The head of an X-ray floor stand swivels on a seat at the top of its pedestal. Please design that seat. Datum: swivel axis and the seat's top face, x toward the patient.

- On top: slewing ring, 295 mm outside, twelve M10 screws on 270 mm. Nothing may touch it inside 240 mm.
- Below: gearmotor at x −216, pilot 90 mm, four M8 screws in a 90 mm square. The gears need this centre distance held.
- At radius 162 mm: M12 × 1 limit switches at ±100.3° from +x, and stop blocks at ±112.8°, each with two M10 screws 28 mm apart.
- Underneath: two upright steel channels, backs at x ±303.5, 460 mm wide, flanges 100 mm inward.
- Cover posts, M6, at x ±265, y ±200.

The pedestal's cover leaves 647 × 557 mm. Tipping load is 6.4 kN m, swivel torque 1,600 N m at peak. Thirty a year.

The seat must hold a ring flat and a gear centre distance true, on top of a welded pedestal. I use one S235 plate, 612 × 490 × 20 mm, cut by laser. It covers both channels, with 15 mm at their sides for the weld, and stays inside the cover.

Welding pulls the plate, so the precise faces come last. A recess 3 mm deep and 295.08 mm wide, and the 90.05 mm pilot hole, are milled in one set-up after welding. That fixes the 216 mm between them. The 240 mm opening keeps the plate off the inner ring and lets cables through.

Under the recess 17 mm of steel remains for the M10 threads. The worst screw sees 4 × 6,400 / (12 × 0.27) = 7.9 kN, well within an M10. The gearmotor's holes are tapped, so its screws go in from below and it comes off while the ring stays. The stop blocks' screws are countersunk into the underside.

The model, in FreeCAD:

```python
"""Swivel seat. The origin is on the floor, under the swivel; the seat's top face, the brief's datum, lies at z = 737."""

import math
import FreeCAD as App
import Part
from FreeCAD import Vector

PLATE = 20  # the seat's thickness
CLEAR = {3: 3.4, 4: 4.5, 5: 5.5, 6: 6.6, 8: 9, 10: 11, 12: 13.5, 16: 17.5}
RING_OD = 295
RING_OUTER_BOLTS = 270
RING_BOLT_COUNT = 12
RING_SEAT_HOLE = 240  # the seat touches the outer ring only
RING_RECESS = 3
RING_PLAY = 0.08
PILOT_PLAY = 0.05
SLEW_MODULE = 4
SLEW_TEETH = 90
SLEW_PINION_TEETH = 18
SLEW_CENTRES = SLEW_MODULE * (SLEW_TEETH + SLEW_PINION_TEETH) / 2
DOG, DOG_R = (22, 50, 25), 162  # the dog under the gear covers a limit switch at each end of the range, then meets its twin on the seat
DOG_HALF, SLEW_TRIP, SLEW_OVERRUN = math.degrees(math.atan2(DOG[1] / 2, DOG_R - DOG[0] / 2)), 1.5, 4  # switch and stop lie so far beyond the range
BIG_MOTOR = dict(half=72, thick=103, worm=63, d=80, length=240, screws=(45, 45), size=8, pilot=90, journal=45, grip=103, bolt=120)  # bolted through from its back
SWIVEL_Z = 737  # face of the swivel's seat
SWIVEL_SEAT = (612, 490)
SWIVEL_RANGE = (-90, 90)


def both(value, middle=0):
    return (middle - value, middle + value)


def spots(xs, ys, z):
    """Spots at every crossing of the given coordinates."""
    return [Vector(x, y, z) for x in xs for y in ys]


def turned(point, angle):
    return App.Rotation(Vector(0, 0, 1), angle).multVec(point)


def bolt_circle(d, count, z, start=0):
    return [turned(Vector(d / 2, 0, z), start + 360 * k / count) for k in range(count)]


def arc_angle(length, r):
    return math.degrees(length / r)


def drill(places, d, deep):
    """Cutters that go down from the given places."""
    return [Part.makeCylinder(d / 2, deep, place - Vector(0, 0, deep)) for place in places]


def countersink_below(places, size, deep):
    """For ISO 10642 heads; the cutters go up from the given places."""
    cutters = []
    for place in places:
        cutters.append(Part.makeCylinder(CLEAR[size] / 2, deep, place))
        cutters.append(Part.makeCone(1.12 * size, CLEAR[size] / 2, 1.12 * size - CLEAR[size] / 2, place))
    return cutters


def past_ends(limits, angle):
    """Turns on the dog's circle beyond both ends of its sweep, which is centred opposite the pinion."""
    return both((limits[1] - limits[0]) / 2 + angle)


def slew_switches(limits, z):
    turns = past_ends(limits, arc_angle(DOG[1] / 2, DOG_R) + SLEW_TRIP)
    return [turned(Vector(DOG_R, 0, z), turn) for turn in turns]


def slew_stop_screws(limits, z):
    turns = past_ends(limits, 2 * DOG_HALF + SLEW_OVERRUN)
    return [turned(Vector(DOG_R, y, z), turn) for turn in turns for y in both(14)]


def slew_seat(z, motor, limits):
    """The gearmotor is bolted on from behind, and comes off with its pinion while the ring stays."""
    centre = Vector(0, 0, z)
    gearbox = Vector(-SLEW_CENTRES, 0, z)
    gearbox_screws = spots(both(motor["screws"][0], gearbox.x), both(motor["screws"][1]), z)
    cutters = drill([centre], RING_SEAT_HOLE, PLATE)
    cutters += drill([centre], RING_OD + RING_PLAY, RING_RECESS)
    cutters += drill(bolt_circle(RING_OUTER_BOLTS, RING_BOLT_COUNT, z), 10, PLATE)
    cutters += drill([gearbox], motor["pilot"] + PILOT_PLAY, PLATE)
    cutters += drill(gearbox_screws, motor["size"], PLATE)
    cutters += drill(slew_switches(limits, z), 12, PLATE)
    cutters += countersink_below(slew_stop_screws(limits, z - PLATE), 10, PLATE)
    return cutters


BAND_POSTS = spots(both(265), both(200), SWIVEL_Z)  # the cover's posts

seat = Part.makeBox(SWIVEL_SEAT[0], SWIVEL_SEAT[1], PLATE, Vector(-SWIVEL_SEAT[0] / 2, -SWIVEL_SEAT[1] / 2, SWIVEL_Z - PLATE))
seat = seat.makeFillet(20, [e for e in seat.Edges if abs(e.Length - PLATE) < 0.001])
for cutter in slew_seat(SWIVEL_Z, BIG_MOTOR, SWIVEL_RANGE) + drill(BAND_POSTS, 6, PLATE):
    seat = seat.cut(cutter)

result = seat
Part.show(result)
```
